At the tip of a washing drone's lance, water passes from a steel pipe into a spray nozzle. Datum: the holder's shoulder, facing the sleeve's end; z toward the nozzle.

- Pipe: stainless, 10 mm, M10 x 1 over its last 14 mm; its end lies at z 8, on a copper ring 8.8 x 6 x 3 mm.
- Round the pipe is a carbon sleeve of 19 mm bore, ending 1.5 mm behind the shoulder. The holder must be guided in it, yet slide as the pipe changes length.
- Nozzle: G1/4, sealed by a copper washer on the front face.
- Two flat spray shields lie 25 mm apart, each with a window 17.5 x 6.4 mm at z 3 to fix it lengthwise.
- 200 bar, 15 L/min. The holder must bear 125 N back along the lance; the jet's own reaction is about 50 N.
- 300 a year.

Brass C360 turns fast, doesn't seize on the stainless thread and slides well in the sleeve. It is turned in two chuckings, then the flats are milled.

A spigot 18.8 mm across and 25 mm long reaches 23.5 mm into the sleeve, with 0.2 mm of play for sliding. Inside it, a 10.3 mm bore guides the pipe before the thread. The copper ring lies on a flat floor at z 11, and the pipe's end is screwed hard on it.

From there a 6 mm water way leads on: 15 L/min runs at about 9 m/s. The G1/4 thread takes the last 14 mm of a 48 mm body.

The body is 30 mm round. Flats 25 mm apart carry the shields, and start 6 mm from the shoulder; the collar left there stands in the shields' windows. At the flats the wall beside the nozzle's thread is 5.9 mm, so 20 MPa gives about 35 MPa of hoop stress at the bore, reckoned as a thick wall.

The part in CadQuery (millimetres):

```python
"""Nozzle holder."""

import cadquery as cq

LEAD_IN = 0.5
SLEEVE_BORE = 19
PIPE_D = 10
PIPE_PITCH = 1
PIPE_THREAD = 14
PIPE_REACH = 8
FITTING_SPIGOT = 25
PIPE_SEAT_D = 10.3
SEAL_L = 3
WATER_WAY = 6
HOLDER_D, HOLDER_L, HOLDER_FLATS, HOLDER_COLLAR = 30, 48, 25, 6
NOZZLE_THREAD_D = 13.157


def turned(profile):
    """A solid of revolution about Z from (radius, z) points."""
    return cq.Workplane("XZ").polyline(profile).close().revolve(360, (0, 0, 0), (0, 1, 0))


PIPE_CORE = PIPE_D - PIPE_PITCH
SOCKET_THREAD = (PIPE_REACH - PIPE_THREAD + 2, PIPE_REACH + 1.5 * PIPE_PITCH)


def pipe_socket():
    """The profile of the pipe's side, from the water way out to the shoulder: the seal's flat floor, the pipe's thread and guide, a spigot in the sleeve."""
    r, core, seat, spigot, mouth = PIPE_D / 2, PIPE_CORE / 2, PIPE_SEAT_D / 2, SLEEVE_BORE / 2 - 0.1, -FITTING_SPIGOT
    (start, end), floor = SOCKET_THREAD, PIPE_REACH + SEAL_L
    return [(WATER_WAY / 2, floor), (core, floor), (core, end), (r, end), (r, start), (seat, start), (seat, mouth + LEAD_IN), (seat + LEAD_IN, mouth),
            (spigot - LEAD_IN, mouth), (spigot, mouth + LEAD_IN), (spigot, 0)]


r, port = HOLDER_D / 2, NOZZLE_THREAD_D / 2
body = turned([*pipe_socket(), (r, 0), (r, HOLDER_L), (port, HOLDER_L), (port, HOLDER_L - 14), (5.9, HOLDER_L - 14), (5.9, HOLDER_L - 18), (WATER_WAY / 2, HOLDER_L - 18)])
flats = (
    cq.Workplane("XY", origin=(0, 0, HOLDER_COLLAR))
    .pushPoints([(0, side * (HOLDER_FLATS / 2 + 5)) for side in (-1, 1)])  # the shields lie on these flats
    .rect(HOLDER_D, 10)
    .extrude(HOLDER_L)
)

result = body.cut(flats)
```
